On a robot's turning deck, the cable harness arches over from the swing axis and comes down into a block clamp, which stops it from twisting any further. This bracket holds that clamp. The clamp's bore is vertical, and its middle stands 178 mm above the flat deck. The clamp measures 82 mm across, 30 mm along the bore and 59 mm deep, and has two M6 screws 66 mm apart, level with each other. Take the harness's pull as 100 N in any direction. Indoors, dusty; 400 a year.

This is a clamp on a stalk, so a bent angle does the job. I laser-cut it from 4 mm S235, fold it once and paint it.

The upright is 88 mm wide, 3 mm more than the clamp on each side, and ends 20 mm above the clamp's middle. A 100 N pull acts 170 mm above the fold and gives 17 N m there. On a section of 88 x 4² / 6 = 235 mm³ that is some 72 MPa, well under the steel's 235.

The clamp sits on the inner face, over the foot, so the harness's weight hangs above the screws rather than outside them. Its two holes take M6 clinch nuts, so one hand can close the clamp while the other holds the harness. Two M6 screws hold the foot. They stand diagonally, 26 mm apart along it and 60 mm across, so the pair resists tipping both ways.

The model, in CadQuery:

```python
"""Swing cable bracket."""

import cadquery as cq

CLEAR = {3: 3.4, 4: 4.5, 5: 5.5, 6: 6.6, 8: 9, 10: 11, 12: 13.5, 16: 17.5, 20: 22}
CLINCH = {5: (6.4, 8.7, 2), 6: (8.7, 11, 4)}  # clinch nuts: hole, body, height
CORE_CLAMP_PITCH = 66
SWING_CLAMP_AT = 170

# Bent sheet, inner radius one thickness
t = 4
width = 88
foot, upright = 50, 190  # flat lengths of the legs
back = foot + 2 * t
top = 2 * t + upright

bracket = (
    cq.Workplane("XZ")
    .moveTo(0, 0)
    .lineTo(foot, 0)
    .tangentArcPoint((back, 2 * t), relative=False)
    .lineTo(back, top)
    .lineTo(back - t, top)
    .lineTo(back - t, 2 * t)
    .tangentArcPoint((foot, t), relative=False)
    .lineTo(0, t)
    .close()
    .extrude(width / 2, both=True)
)

# Clinch nut holes for the clamp, in the upright leg
clamp_holes = (
    cq.Workplane(cq.Plane(origin=(back, 0, 2 * t), xDir=(0, 0, 1), normal=(-1, 0, 0)))
    .pushPoints([(SWING_CLAMP_AT, -CORE_CLAMP_PITCH / 2), (SWING_CLAMP_AT, CORE_CLAMP_PITCH / 2)])
    .circle(CLINCH[6][0] / 2)
    .extrude(t)
)

# M6 clearance holes in the foot
foot_holes = (
    cq.Workplane("XY")
    .pushPoints([(12, -30), (38, 30)])
    .circle(CLEAR[6] / 2)
    .extrude(t)
)

result = bracket.cut(clamp_holes).cut(foot_holes)
```
